Six pairs of copper fingers stand at 60 degree steps round a live stud. This part encircles them and pulls them inward; four are used per contact, 240,000 a year.

Requirements:
- It sits in grooves of 3.1 mm radius on the fingers' backs, floors 29.8 mm from the axis. Each pair is 5 mm wide.
- It presses each pair inward with at least 35 N at rest and 45 to 55 N when all pairs are lifted 1 mm. Single pairs may lift 2 mm.
- The next one lies 8.5 mm away along the axis, centre to centre. A guide ring's face lies 3.8 mm from its centre plane.
- Posts between some of the pairs reach out to 27.5 mm radius.
- It must go on after the fingers are in place, and stay closed.
- The stud carries 630 A at 50 Hz, so the part must not heat as a magnetic loop.

On a hexagon, a tension T presses each corner with T, and 1 mm of lift at all six corners adds 6 mm of length. The force may rise only a little, so a long, soft extension spring fits best. Stainless steel 316 spring wire keeps the closed loop practically non-magnetic.

Wire of 1.2 mm in a 6 mm coil fits the groove. With 116 coils the rate is 70,000 × 1.2⁴ / (8 × 4.8³ × 116) = 1.41 N/mm. It is coiled straight, 173 mm long, and stretched to 202 mm round the fingers. That gives 41 N at rest and 49 N at 1 mm lift.

The shape here is the fitted one, a hexagon with 20 mm corner radii. Its straight sides pass the posts with 0.5 mm to spare. At the pairs it is drawn up to 0.3 mm into the groove floors; the real coils lie on them.

The crossed end loops link midway between two pairs and are pinched to a 200 degree arc so they cannot unhook. Their 2.1 mm radius, against the coil's 2.4, keeps their stress near 820 MPa at 1 mm lift.

The model, in CadQuery:

```python
"""Garter spring. An extension spring as fitted: stretched round the fingers, its crossed end loops linked on +x."""

from math import cos, pi, radians, sin, sqrt, tan
import cadquery as cq

PAIRS = 6
WIRE_D = 1.2
COIL_D = 6
CORNER_COILS, SIDE_COILS, END_COILS = 12, 8, 2
HOOK_R = 2.1  # smaller than the coil, which lowers the loop's bending stress
HOOK_BEND_R = 1.8
HOOK_ARC = 200  # pinched shut after linking, so that the other loop cannot pass the tip
HOOK_PLAY = 0.02
GARTER_FLATS, GARTER_R = 62, 20  # a fitted spring's centre line is a rounded hexagon
COIL_R = (COIL_D - WIRE_D) / 2
HOOK_SIDE = sqrt(HOOK_R ** 2 - HOOK_BEND_R ** 2)
HOOK_L = HOOK_BEND_R + HOOK_R - (WIRE_D + HOOK_PLAY) / 2
SIDE_L = (GARTER_FLATS - 2 * GARTER_R) * tan(pi / PAIRS)
CORNER_L = 2 * pi * GARTER_R / PAIRS
END_L = SIDE_L / 2 - HOOK_L
END_RUN, CORNER_RUN, SIDE_RUN = (END_COILS, END_L), (CORNER_COILS, CORNER_L), (SIDE_COILS, SIDE_L)
RUNS = [END_RUN, *[CORNER_RUN, SIDE_RUN] * (PAIRS - 1), CORNER_RUN, END_RUN]
FITTED_L = PAIRS * (SIDE_L + CORNER_L)
COILS = sum(coils for coils, _ in RUNS)

up = cq.Vector(0, 0, 1)


def centre_line(along):
    """Point, direction and outward normal at a length along the rounded hexagon, anticlockwise from +x."""
    side, rest = divmod(along + SIDE_L / 2, SIDE_L + CORNER_L)
    angle = side * 2 * pi / PAIRS
    turned = angle + max(rest - SIDE_L, 0) / GARTER_R
    flat = cq.Vector(cos(angle), sin(angle), 0)
    out = cq.Vector(cos(turned), sin(turned), 0)
    point = (
        flat * (GARTER_FLATS / 2 - GARTER_R)
        + up.cross(flat) * (min(rest, SIDE_L) - SIDE_L / 2)
        + out * GARTER_R
    )
    return point, up.cross(out), out


def half_coil(start, end, leaving, arriving):
    """Half a turn of the helix, as two tangent arcs."""
    chord, drift = end - start, leaving + arriving
    along = chord.dot(drift)
    reach = chord.Length ** 2 / (along + sqrt(along ** 2 + (4 - drift.Length ** 2) * chord.Length ** 2))
    crest = (start + end + (leaving - arriving) * reach) * 0.5
    return [
        cq.Edge.makeTangentArc(start, leaving, crest),
        cq.Edge.makeTangentArc(crest, chord - drift * reach, end),
    ]


def end_loop(centre, start, ahead, way):
    """Points from the last coil to the loop's tip: the ends and middles of the bend and of the loop."""
    bend = start + (ahead - (ahead + up * way) * sqrt(0.5)) * HOOK_BEND_R
    root = start + (ahead - up * way) * HOOK_BEND_R
    eye = centre + ahead * HOOK_BEND_R
    middle, tip = [
        eye + (root - eye) * cos(radians(a)) + ahead * (HOOK_R * sin(radians(a)))
        for a in (HOOK_ARC / 2, HOOK_ARC)
    ]
    return [start, bend, root, middle, tip]


half_turns = [HOOK_L]
for coils, length in RUNS:
    for _ in range(2 * coils):
        half_turns.append(half_turns[-1] + length / coils / 2)
stations = [centre_line(along) for along in half_turns]
sides = [COIL_R * (-1) ** i for i in range(len(half_turns))]
sides[0] = sides[-1] = HOOK_SIDE
points = [centre + out * side for (centre, _, out), side in zip(stations, sides)]
slope = FITTED_L / COILS / (8 * COIL_R)
headings = [(ahead * slope - up * (-1) ** i).normalized() for i, (_, ahead, _) in enumerate(stations)]
headings[0] = headings[-1] = up * -1

# end loops
first = end_loop(stations[0][0], points[0], stations[0][1] * -1, -1)[::-1]
last = end_loop(stations[-1][0], points[-1], stations[-1][1], 1)

wire = [cq.Edge.makeThreePointArc(*first[:3]), cq.Edge.makeThreePointArc(*first[2:])]
for start, end, leaving, arriving in zip(points, points[1:], headings, headings[1:]):
    wire += half_coil(start, end, leaving, arriving)
wire += [cq.Edge.makeThreePointArc(*last[:3]), cq.Edge.makeThreePointArc(*last[2:])]
path = cq.Wire.assembleEdges(wire)

result = (
    cq.Workplane(cq.Plane(origin=path.positionAt(0), normal=path.tangentAt(0)))
    .circle(WIRE_D / 2)
    .sweep(path, transition="transformed")
)
```
